Cooling hoses hang in free loops between a furnace's deck and its lid, which rises and swings, so two hose unions must be held well outside the deck. Along one radius from the furnace axis, the deck's flat steel top ends at 710 mm and the folded lid clamps reach out to 612 mm; the upright unions, 17 mm across, stand about level with the deck at 1050 mm, 20 mm to one side of the radius, and at 1025 mm, 15 mm to the other, with 22 mm hose nuts above and below. Allow for a 200 N pull by hand on a hose and for dripping water; the yearly need is 30.

Two unions have to stand up to 340 mm outside the deck's edge, so this is a flat cantilever: 10 mm S235 plate, 80 mm wide and 412 mm long, cut to outline with its two holes and painted against drips.

It starts at 660 mm from the axis. That gives a 50 mm lap on the deck to weld along, and keeps 48 mm clear of the folded clamps. The outer end is at 1072 mm, with its corners rounded to 10 mm.

A 200 N pull downward at the farther union gives 200 x 340 / (80 x 10² / 6) = 51 MPa at the deck's edge, and the end dips by about 2 mm.

The holes are 17.2 mm, so the unions slip in and are welded upright. At least 11 mm of plate is left beside each hole.

CAD program (build123d, mm):

```python
"""Water bracket."""

from build123d import *

HOSE_NIPPLE_D = 17
WATER_T = 10
WATER_BRACKET_R, WATER_BRACKET_W, WATER_ENDS = (660, 1072), 80, [(1050, -20), (1025, 15)]
CUT = Mode.SUBTRACT


def water_plate(start, end, width, unions):
    with BuildPart() as part:
        with BuildSketch():
            with Locations((start, 0)):
                Rectangle(end - start, width, align=(Align.MIN, Align.CENTER))
            fillet(vertices().group_by(Axis.X)[-1], 10)
            with Locations(*unions):
                Circle(HOSE_NIPPLE_D / 2 + 0.1, mode=CUT)
        extrude(amount=WATER_T)
    return part.part


result = water_plate(*WATER_BRACKET_R, WATER_BRACKET_W, WATER_ENDS)
```
